Design the hand knob that opens and shuts the gas ballast on a laboratory vacuum pump. It turns on an upright aluminium body and lets room air reach a 1.5 mm metering hole in the body's top.

Measure down from that top, a 6 mm pip:
- 1.5 mm: floor for a 6 × 2 sealing O-ring round the pip
- 4 to 10 mm: M24 × 1 external thread
- 10 to 14 mm: groove, 19.2 mm in diameter
- 16.3 mm: centre of a 22 × 2 O-ring in a 22 mm groove, there to give friction; the body is 25 mm in diameter beside it
- 27.5 mm: centre of a 4 mm bleed hole, which must never be covered

Shut, the knob rests on the pip. It opens in 1.5 turns, then stops and can't come off. It must stay where it is set while the pump runs. Fingers may be oily, and the pump's oil reaches about 75 °C. Make 3,000 a year.

The knob has to seal, let air in, keep its setting and stay on the body. It is moulded in glass-filled polyamide, 31 mm in diameter and 22 mm high, with twelve flutes round the upper half for oily fingers.

The 2.5 mm roof lands on the pip and squeezes the sealing ring from 2 to 1.5 mm. The skirt then ends 19.5 mm down, 6 mm above the bleed hole's edge. Its 25.5 mm bore squeezes the friction ring by 0.25 mm.

A cone leads from the skirt into the M24 × 1 thread, which is cut after moulding. Above the thread, a 2 mm vent lets air in. Its 3.1 mm² exceeds the metering hole's 1.8 mm², so the body sets the flow.

A 2 mm cross hole, 11 mm off the axis, takes a spring pin once the knob is on. The pin runs in the body's groove. Its top starts 1.5 mm below the groove's upper wall, so it stops the knob after 1.5 turns.

CAD program (CadQuery, mm):

```python
"""Ballast knob: z runs up from the skirt's lower end; shut, the pip's top is at z = 19.5."""

from math import radians, tan
import cadquery as cq

MOULD_DRAFT = 1
WALL = 2.5
BLEND = WALL / 2
KNOB_THREAD = (24, 1)
KNOB_D = 31
KNOB_H = 22
KNOB_BORE = 25.5
KNOB_SKIRT = 9.5
KNOB_TAPPED = 16.5
VENT_Z = 18
KNOB_PIN = (11, 7)
KNOB_PIN_D = 2


def slope(angle):
    return tan(radians(angle))


def turned(*profile):
    """A solid of revolution about z through the points (r, z)."""
    return cq.Workplane("XZ").polyline(profile).close().revolve(360, (0, 0), (0, 1))


def knob_room():
    core = (KNOB_THREAD[0] - KNOB_THREAD[1]) / 2
    room = turned(  # a cone leads from the skirt into the thread
        (0, 0),
        (KNOB_BORE / 2 + 0.05, 0),
        (KNOB_BORE / 2 - 0.05, KNOB_SKIRT - 2),
        (core + 0.05, KNOB_SKIRT),
        (core - 0.05, KNOB_H - WALL),
        (0, KNOB_H - WALL),
    )
    return room.faces(">Z").edges().fillet(BLEND)


def knob_moulding():
    top = KNOB_D / 2 - KNOB_H * slope(MOULD_DRAFT)
    knob = turned((0, 0), (KNOB_D / 2, 0), (top, KNOB_H), (0, KNOB_H))
    knob = knob.faces(">Z").edges().chamfer(1)
    flute = cq.Solid.makeCone(3.6, 4.2, KNOB_H / 2)
    flutes = (  # finger flutes
        cq.Workplane("XY", origin=(0, 0, KNOB_H / 2))
        .polarArray(KNOB_D / 2 + 2.8, 15, 360, 12)
        .eachpoint(lambda loc: flute.moved(loc), True)
    )
    return knob.cut(flutes).cut(knob_room())


thread = cq.Workplane("XY").circle(KNOB_THREAD[0] / 2).extrude(KNOB_TAPPED)
pin = (
    cq.Workplane("XZ", origin=(0, -KNOB_D / 2, 0))
    .moveTo(*KNOB_PIN)
    .circle(KNOB_PIN_D / 2)
    .extrude(-KNOB_D)
)
vent = (  # air vent
    cq.Workplane("YZ", origin=(-KNOB_D / 2, 0, 0))
    .moveTo(0, VENT_Z)
    .circle(1)
    .extrude(5)
)

result = knob_moulding().cut(thread).cut(pin).cut(vent)
```
